A 225 kg robot's wrist carries the hand, its motor and gears. Datum: tilt axis y, forearm axis x.
- Forearm: joint at x = 527, pilot 180 mm, twelve M12 screws on a 222 mm circle.
- Hand: swings 120° each way; 168 mm wide within 83 mm of the tilt axis, up to 212 mm beyond; on two taper bearings 90 × 125 × 23 mm, outer faces at y = ±120, each sealed inboard, the -y one outboard too.
- Gear shafts parallel to y at x = 126 and 223, each in two 52 × 15 mm bearings, the outer one in the gear cover. The hand's wheel is 202 mm across; all gears lie between y = 120 and 187.
- Motor: at x = 292, 130 mm square, pilot 110 mm, M8 on a 156 mm circle, face at y = 95, body towards -y.
- Covers: over the gears at y = 187, twelve M6 screws and two 8 mm dowels; over the motor at y = -128, five M8 screws.
- Four cables enter through a 56 mm rubber seal near the joint.
- Peaks: 3,000 N m about either axis, 31 kN at the last mesh.
- Hosed down; oil round the gears only. 1,000 a year.

Gear centres and bearing seats have to hold under 31 kN, so I keep all but the gear shafts' outer seats in one ductile iron casting, made in a package of cores. One fork arm is the gear case. Its 16 mm wall follows the gear train and leaves 4 mm round the big wheel. Bosses in its floor hold the shafts' inner bearings, bored in the same set-up as the cover's dowels. Those dowels line up the outer bearings, which sit in the gear cover and carry part of the load.

The other arm has no gear case to stiffen it. A haunch backs it from the bearing hub to the bridge, outside the sweep of the hand.

The motor drops into a 178 mm pocket from the open side and bolts to the gear case's floor, so it comes out with the gear cover still on. Taper bearings go in from outside, with seals inboard of them. The hubs' inner faces stand 172 mm apart, 2 mm clear of the hand on each side. Beyond the hubs the arms stand 218 mm apart, 3 mm clear of the hand's wide front on each side. A bulkhead near the joint takes the cable seal and shuts water out.

The model, in CadQuery:

```python
"""Wrist housing."""

import math
import cadquery as cq

LEAD_IN = 0.8
STOCK = 3  # left by the foundry on what is machined
SEAT_FIT = 0.02  # N7 in a housing
CUP_FIT = 0.06  # the cup of a taper roller bearing in its ground seat
ZERO_MARK = (4, 3)  # two of these dots face each other across a joint that stands at zero
ENTRY_T = 12
JOINT_X, JOINT_R, JOINT_PILOT = 527, 124, 180
FORK_GAP, FORK_HUB_Y, FORK_HUB_R, BRIDGE_X = 109, 86, 78, 172
HAUNCH, HAUNCH_Y, HAUNCH_SLOPE = [(78, 0, 6), (118, 60, 10), (BRIDGE_X + 16, 60, 6)], -85, 50
SIDE_Y, GEAR_FLOOR_Y, GEAR_RIM_Y = -128, 120, 187
WRIST_ROWS = [(BRIDGE_X, -120, 135, 92, 30), (235, -121, 140, 107, 34), (300, -122, 140, 112, 38), (360, -122, 134, 113, 48), (405, -120, 122, 112, 75), (450, -112, 112, 110, 104)]  # x, near, far, half height, corner
SIDE_COVER = [(-140, 0, 42), (-62, 106, 135), (398, 118, 90), (494, 40, 14)]  # half outline
COVER_TAIL = (430, 84)
BULKHEAD_X, BULKHEAD_BORE = 495, 56  # it shuts the wrist off from the forearm, in which the cables twist
GEAR_ARM = [(0, 0, 121), (235, -45, 66), (305, 0, 62), (235, 45, 66)]  # circles
GEAR_RIM = 16
MOTOR_5_Y, MOTOR_5_POCKET = 95, 178
WRIST_CABLE_WAY = [(414, 18, 16), (368, 56, 16), (368, -56, 16), (414, -18, 16)]  # circles
PINION_5, FIRST_WHEEL_5 = (1.5, 16), (1.5, 76)  # module, teeth
FIRST_SHAFT_5, SECOND_WHEEL_5 = (2, 17), (2, 80)
SECOND_SHAFT_5, WHEEL_5 = (4, 14), (4, 49)
SHAFT_5_BOSS = (76, 9)
BEARINGS = {"NJ205": (25, 52, 15), "32918": (90, 125, 23)}
HOUSED = {number: (outside - (CUP_FIT if number[0] == "3" else SEAT_FIT), width) for number, (_, outside, width) in BEARINGS.items()}
SEALS = {90: (90, 110, 8)}
SMALL = {"flats": 130, "pilot": 110, "circle": 156, "bolt": 8}
FLANGE_T = 20
PILOT_H = 5
SHAFT_WAY = 56  # through the wall that a motor stands on
PILOT_GAP = 0.2


def polar(r, angle, about=(0, 0)):
    return about[0] + r * math.cos(math.radians(angle)), about[1] + r * math.sin(math.radians(angle))


def bearing_to(a, b):
    return math.degrees(math.atan2(b[1] - a[1], b[0] - a[0]))


def circle_of(d, count, start=0):
    return [polar(d / 2, start + 360 * k / count) for k in range(count)]


def four(x, y):
    return [(x, y), (-x, y), (-x, -y), (x, -y)]


def looking(x_dir, z_dir):
    return lambda x=0, y=0, z=0: cq.Plane((x, y, z), x_dir, z_dir)


near, far = looking((1, 0, 0), (0, -1, 0)), looking((1, 0, 0), (0, 1, 0))
rear, front = looking((0, 1, 0), (1, 0, 0)), looking((0, 1, 0), (-1, 0, 0))


def both_sides(half):
    """Corners above the x axis, completed by their mirror image."""
    return [*half, *((x, -y, r) for x, y, r in reversed(half) if y)]


def rounded(corners):
    """An outline as the circles that it runs round, anticlockwise; a hollow corner's radius is negative."""
    if sum(a[0] * b[1] - a[1] * b[0] for a, b in zip(corners, [*corners[1:], corners[0]])) < 0:
        corners = corners[::-1]
    circles = []
    for before, corner, after in zip([corners[-1], *corners], corners, [*corners[1:], corners[0]]):
        at, r = cq.Vector(*corner[:2]), corner[2] if len(corner) > 2 else 0
        a, b = (cq.Vector(*before[:2]) - at).normalized(), (cq.Vector(*after[:2]) - at).normalized()
        centre = at + (a + b) * (r / abs(a.cross(b).z)) if r else at
        circles.append((centre.x, centre.y, math.copysign(r, b.cross(a).z)))
    return circles


def oblong(w, h, r, at=(0, 0)):
    return [(at[0] + x, at[1] + y, r) for x, y in four(w / 2 - r, h / 2 - r)]


def grown(outline, by):
    return [(x, y, r + by) for x, y, r in outline]


def arcs(outline):
    """Start, middle, end and radius of each arc of an outline; straight lines join them."""
    normals = [bearing_to(a, b) - math.degrees(math.acos((a[2] - b[2]) / math.dist(a[:2], b[:2]))) for a, b in zip(outline, [*outline[1:], outline[0]])]
    found = []
    for (x, y, r), start, end in zip(outline, [normals[-1], *normals], normals):
        sweep = (end - start) % 360 if r > 0 else -((start - end) % 360)
        found.append((*(polar(r, start + sweep * f, (x, y)) for f in (0, 0.5, 1)), r))
    return found


def sketch(outline, plane):
    bends = arcs(outline)
    drawn = cq.Workplane(plane).moveTo(*bends[0][0])
    for k, (start, middle, end, r) in enumerate(bends):
        if k:
            drawn = drawn.lineTo(*start)
        if r:
            drawn = drawn.threePointArc(middle, end)
    return drawn.close()


def prism(outline, plane, height, edge=0):
    """An outline raised from a plane (sunk, if the height is negative) with a rounded edge."""
    raised = sketch(outline, plane).extrude(height)
    if edge:
        raised = raised.faces(cq.selectors.DirectionMinMaxSelector(plane.zDir, height > 0)).edges().fillet(edge)
    return raised


def turned(profile, plane=cq.Plane.XY()):
    """A profile revolved about the plane's normal."""
    return sketch(rounded(profile), cq.Plane(plane.origin, plane.xDir, -plane.yDir)).revolve(360, (0, 0), (0, 1))


def boss(d, plane, depth, edge=3):
    """A round boss whose face lies in the plane."""
    return turned([(0, 0), (d / 2, 0, edge), (d / 2 + depth / 10, -depth), (0, -depth)], plane)


def blend(body, feature, r):
    """Joins a feature to a body and fillets the seam that it makes."""
    old = cq.Compound.makeCompound([*body.edges().vals(), *feature.edges().vals()])
    return (
        body.union(feature)
        .edges()
        .filter(lambda e: cq.Vertex.makeVertex(*e.positionAt(0.5).toTuple()).distance(old) > 0.01)
        .fillet(r)
    )


PITCH = {6: 1, 8: 1.25, 12: 1.75}
DRILL_POINT, JOBBER_POINT = 0.18, 0.3  # height of a 140 and of a 118 degree point, in diameters
CENTRE = [(0, 0)]


def holes(plane, points, d, depth, drill=0, drill_depth=0, point=DRILL_POINT):
    """Holes below a plane, of full diameter to a depth, with the drilled hole below that."""
    drill, drill_depth = drill or d, drill_depth or depth
    sized = [(d / 2, 0), (d / 2, -depth), (drill / 2, -depth)] if drill < d else [(d / 2, 0)]
    tool = turned([(0, 0), *sized, (drill / 2, -drill_depth), (0, -drill_depth - point * drill)]).val()
    return cq.Workplane(plane).pushPoints(points).eachpoint(lambda at: tool.moved(at), True)


def tapped(plane, points, d, length, grip):
    """Tapped holes for screws of a length that pass through a grip."""
    pitch = PITCH[d]
    thread = math.ceil(length - grip + 1.5 * pitch)
    return holes(plane, points, d, thread, round(d - pitch + 0.01, 1), thread + math.ceil(2 * pitch))


def reamed(plane, points, d, depth):
    return holes(plane, points, d, depth, round(d - 0.2, 1), depth + 2)


def seat(plane, steps):
    """A bore below a plane, in steps (diameter, depth), each with a lead-in."""
    profile, level = [(0, 0)], 0
    for d, depth in steps:
        profile += [(d / 2 + LEAD_IN, -level), (d / 2, -level - LEAD_IN), (d / 2, -depth)]
        level = depth
    return turned([*profile, (0, -level)], plane)


def roller_seat(plane, relief=1):
    """The seat of a gear shaft's roller bearing."""
    d, width = HOUSED["NJ205"]
    return seat(plane, [(d, width), (42, width + relief)])


def centres(a, b):
    module, teeth = a
    return module * (teeth + b[1]) / 2


SECOND_SHAFT_X = centres(SECOND_SHAFT_5, WHEEL_5)
FIRST_SHAFT_X = SECOND_SHAFT_X + centres(FIRST_SHAFT_5, SECOND_WHEEL_5)
MOTOR_5_X = FIRST_SHAFT_X + centres(PINION_5, FIRST_WHEEL_5)
JOINT_FACE = rear(JOINT_X)
SIDE_FACE, GEAR_FLOOR, GEAR_RIM_FACE, MOTOR_5_FACE = near(y=SIDE_Y), far(y=GEAR_FLOOR_Y), far(y=GEAR_RIM_Y), near(MOTOR_5_X, MOTOR_5_Y)
DOWEL = (8, 20)
JOINT_BOLTS = [polar(111, a) for a in range(12, 360, 24) if abs(a - 180) > 30]
JOINT_DOWEL = (111, 0)
SIDE_COVER_BOLTS = [(-105, 0), (167, -83), (167, 83), (438, -45), (438, 45)]
GEAR_COVER_BOLTS = [(-113, 0), (359, 0), *((x, s * y) for x, y in ((-80, 80), (5, 113), (120, 108), (240, 103), (318, 56)) for s in (1, -1))]
COVER_DOWELS = [(62, 109), (180, -104)]

COVER_RIM = rounded(both_sides(SIDE_COVER))
TAIL = oblong(JOINT_X - 1 - COVER_TAIL[0], COVER_TAIL[1], 8, ((JOINT_X - 1 + COVER_TAIL[0]) / 2, 0))


def wrist_housing_casting():
    rows = [sketch(oblong(y1 - y0, 2 * half, r, ((y0 + y1) / 2, 0)), rear(x)).val() for x, y0, y1, half, r in WRIST_ROWS]
    housing = cq.Workplane(obj=cq.Solid.makeLoft(rows))
    neck = turned([(0, 385), (112, 385), (120, 420, 40), (JOINT_R, 505, 40), (JOINT_R, JOINT_X), (0, JOINT_X)], rear())
    housing = blend(housing, neck, 12)
    housing = housing.union(prism(COVER_RIM, SIDE_FACE, SIDE_Y + FORK_GAP, 12))
    housing = housing.union(prism(TAIL, SIDE_FACE, -25))
    housing = blend(housing, prism(GEAR_ARM, GEAR_RIM_FACE, FORK_GAP - GEAR_RIM_Y, 16), 6)
    housing = housing.union(boss(2 * FORK_HUB_R - 4, far(y=-FORK_HUB_Y), 26, 5))
    housing = housing.union(boss(2 * FORK_HUB_R - 4, near(y=FORK_HUB_Y), 26, 5))
    haunch = sketch(rounded(both_sides(HAUNCH)), near(y=HAUNCH_Y)).extrude(FORK_GAP + HAUNCH_Y + 1, taper=-HAUNCH_SLOPE)
    housing = housing.union(haunch)
    # Gear room, motor pocket and the cables' way from the neck
    housing = housing.cut(prism(grown(GEAR_ARM, -GEAR_RIM), GEAR_RIM_FACE, GEAR_FLOOR_Y - GEAR_RIM_Y, 3))
    for x in (SECOND_SHAFT_X, FIRST_SHAFT_X):
        housing = housing.union(boss(SHAFT_5_BOSS[0], far(x, GEAR_FLOOR_Y + SHAFT_5_BOSS[1]), 11, 1))
    housing = housing.cut(prism(oblong(MOTOR_5_POCKET, MOTOR_5_POCKET, 28), near(MOTOR_5_X, SIDE_Y), SIDE_Y - MOTOR_5_Y - 4, 8))
    housing = housing.union(prism(oblong(SMALL["flats"] + 4, SMALL["flats"] + 4, 14), MOTOR_5_FACE, -8))
    housing = housing.cut(turned([
        (0, 370), (76, 370), (98, 440, 30), (98, 480, 10), (80, BULKHEAD_X, 6), (BULKHEAD_BORE / 2 - STOCK, BULKHEAD_X), (BULKHEAD_BORE / 2 - STOCK, BULKHEAD_X + ENTRY_T),
        (80, BULKHEAD_X + ENTRY_T, 5), (80, JOINT_X), (0, JOINT_X)], rear()))
    return housing.cut(prism(WRIST_CABLE_WAY, SIDE_FACE, -90))


def trunnion_bores(rise):
    return [(HOUSED["32918"][0], rise + BEARINGS["32918"][2]), (SEALS[90][1], rise + BEARINGS["32918"][2] + 9), (94, rise + GEAR_FLOOR_Y - FORK_HUB_Y)]


WRIST_HOUSING_CUTS = [
    # forearm pilot
    seat(JOINT_FACE, [(JOINT_PILOT, 7)]),
    # cable entry port
    seat(rear(BULKHEAD_X + ENTRY_T), [(BULKHEAD_BORE, ENTRY_T + 2)]),
    tapped(JOINT_FACE, JOINT_BOLTS, 12, 40, 22),
    reamed(JOINT_FACE, [JOINT_DOWEL], DOWEL[0], DOWEL[1] / 2),
    # near and far trunnion bearing seats
    seat(SIDE_FACE, trunnion_bores(-SIDE_Y - GEAR_FLOOR_Y)),
    seat(GEAR_FLOOR, trunnion_bores(0)),
    *(roller_seat(far(x, GEAR_FLOOR_Y + SHAFT_5_BOSS[1])) for x in (SECOND_SHAFT_X, FIRST_SHAFT_X)),
    # motor seat
    seat(MOTOR_5_FACE, [(SMALL["pilot"], PILOT_H + PILOT_GAP), (SHAFT_WAY, GEAR_FLOOR_Y - MOTOR_5_Y)]),
    tapped(MOTOR_5_FACE, circle_of(SMALL["circle"], 4, 45), SMALL["bolt"], 30, FLANGE_T),
    tapped(SIDE_FACE, SIDE_COVER_BOLTS, 8, 25, 13),
    tapped(GEAR_RIM_FACE, GEAR_COVER_BOLTS, 6, 25, 14),
    reamed(GEAR_RIM_FACE, COVER_DOWELS, DOWEL[0], DOWEL[1] / 2),
    # zero mark
    holes(front(-GEAR_ARM[0][2], FORK_GAP + 20), CENTRE, *ZERO_MARK, point=JOBBER_POINT),
]

piece = wrist_housing_casting()
for feature in WRIST_HOUSING_CUTS:
    piece = piece.cut(feature)

result = piece
```
